Two of these a year form the sides of a small robot's base; each holds a wheel's bearing housing and a gearmotor in mesh. Measured from the axle, the housing has an 18.97 mm spigot, three M3 screws on a 12.5 mm radius at 45°, 135° and 225°, and a 3 mm dowel at 315°. The motor's shaft belongs 48 mm away at 162°, with a 12 mm boss round it; its three M3 screws lie on a 31 mm circle centred 7 mm further out, one of them on the line of centres, and its body is 37 mm across. It must also move 3.2 mm inward for smaller pinions. A deck lies 40 mm above the axle, with 6-32 screws at −52, 0 and 52 and a pressed 3 mm dowel at 20, counted towards 0°. A 2.3 mm cover lies 16 mm below, as long as the lower edge, with 6-32 screws at ±35. The floor is 76 mm below the axle, and 35 mm must stay clear at a 20° lean. A landing brings 180 N upwards at the housing.

Gear centres depend on the bearing seat and the motor's place, so both are cut in one piece, milled from 6061 plate with the 19 mm seat reamed. The boss slot is 12.04 mm wide, and its outer end sets the 48 mm. It and the three screw slots run 3.2 mm inward along the line of centres.

The deck and cover screw into the plate's edges. At 6.35 mm thick, 1.4 mm of metal is left on each side of a 6-32 thread; a much thinner plate would have no wall there.

The motor's body reaches 55 × cos 18° + 18.5 = 71 mm from the axle, so the plate extends 73 mm each way.

Square lower corners with the cover beneath them would come within 34 mm of the floor at a 20° lean. Cutting them back by 18 mm raises that to 40. One shape serves both sides, turned half round.

CAD program (OpenSCAD, mm):

```openscad
/* Side plate. */

$fn = 96;
eps = 0.01;

UNC6 = 3.505;
UNC6_DRILL = 2.7;
UNC6_DEPTH = 11.5;  // blind thread and its drilled hole
PILOT_DEPTH = 14;
M3_CLEAR = 3.4;
DOWEL_D = 3;  // ISO 2338; the holes that grip it and that pass it
DOWEL_L = 12;
DOWEL_PRESS = 2.98;
DOWEL_SLIP = 3.3;
LEAD_IN = 0.4;  // chamfers at mouths and ends, and where a bore meets a shoulder
BORE_LEAD = 0.5;
TYRE_D = 152;
AXLE_Z = TYRE_D / 2;
PLATE_T = 6.35;
PLATE_L = 146;
PLATE_TOP = 116;
PLATE_BOTTOM = 60;
PLATE_CORNER = 18;
DECK_SCREW_Y = [-52, 0, 52];
DECK_DOWEL_Y = 20;
BELLY_SCREW_Y = [-35, 35];
MOTOR_DECK_T = 6.35;
HOUSING_D = 19;
HOUSING_SCREW_R = 12.5;
MODULE = 0.8;
GEAR_TEETH = 80;
PINION_TEETH = 40;
CENTRES = MODULE * (GEAR_TEETH + PINION_TEETH) / 2;
MOTOR_RISE = 18;  // degrees above the axle; the slots run inward, for pinions down to 32 teeth
MESH_TRAVEL = 3.2;
BOSS_PLAY = 0.04;
SHAFT_OFF = 7;
BOSS_D = 12;
MOTOR_RING = 31;

function polar(radius, angle) = [radius * cos(angle), radius * sin(angle)];

HOUSING_SCREWS = [for (a = [45, 135, 225]) polar(HOUSING_SCREW_R, a)];
HOUSING_DOWEL = polar(HOUSING_SCREW_R, 315);
MOTOR_SCREWS = [for (a = [0, 120, 240]) [SHAFT_OFF, 0] + polar(MOTOR_RING / 2, a)];
DOWEL_DEPTH = DOWEL_L - MOTOR_DECK_T + 2;

top = PLATE_TOP - AXLE_Z;
bottom = PLATE_BOTTOM - AXLE_Z;

// A hole from z = 0 upward.
module hole(d, depth) {
    translate([0, 0, -eps])
        cylinder(h = depth + eps, d = d);
}

module through_hole(d) {
    hole(d, PLATE_T + eps);
}

// A 45 degree chamfer at the mouth of a hole that runs upward from z = 0.
module mouth(d, lead) {
    translate([0, 0, -eps])
        cylinder(h = lead + 2 * eps, r1 = d / 2 + lead + eps, r2 = d / 2 - eps);
}

// A 6-32 hole from z = 0 upward.
module blind_thread() {
    hole(UNC6, UNC6_DEPTH);
    hole(UNC6_DRILL, PILOT_DEPTH);
}

module side_plate_outline() {
    hull() {
        for (s = [-1, 1])
            translate([s * (PLATE_L / 2 - 2), top - 2])
                circle(r = 2);
        polygon([
            [-PLATE_L / 2, bottom + PLATE_CORNER],
            [-PLATE_L / 2 + PLATE_CORNER, bottom],
            [PLATE_L / 2 - PLATE_CORNER, bottom],
            [PLATE_L / 2, bottom + PLATE_CORNER]
        ]);
    }
}

// Sweeps a convex cutter along the mesh travel.
module slot() {
    hull()
        for (x = [-MESH_TRAVEL / 2, MESH_TRAVEL / 2])
            translate([x, 0, 0])
                children();
}

// Slots for the gearhead's boss and its three screws, along the line of centres.
// The boss seats in its slot's outer end, which sets the mesh.
module motor_slots() {
    rotate([0, 0, 180 - MOTOR_RISE])
        translate([CENTRES - MESH_TRAVEL / 2, 0, 0]) {
            slot() through_hole(BOSS_D + BOSS_PLAY);
            slot() mouth(BOSS_D + BOSS_PLAY, LEAD_IN);
            for (p = MOTOR_SCREWS)
                translate(p)
                    slot() through_hole(M3_CLEAR);
        }
}

difference() {
    linear_extrude(height = PLATE_T)
        side_plate_outline();

    motor_slots();

    through_hole(HOUSING_D);
    mouth(HOUSING_D, BORE_LEAD);
    for (p = HOUSING_SCREWS)
        translate(p)
            through_hole(M3_CLEAR);
    translate(HOUSING_DOWEL)
        through_hole(DOWEL_SLIP);

    for (y = DECK_SCREW_Y)
        translate([y, top, PLATE_T / 2])
            rotate([90, 0, 0])
                blind_thread();
    for (y = BELLY_SCREW_Y)
        translate([y, bottom, PLATE_T / 2])
            rotate([-90, 0, 0])
                blind_thread();
    translate([DECK_DOWEL_Y, top, PLATE_T / 2])
        rotate([90, 0, 0]) {
            hole(DOWEL_PRESS, DOWEL_DEPTH);
            mouth(DOWEL_PRESS, DOWEL_D / 2 + 0.3 - DOWEL_PRESS / 2);
        }
}
```
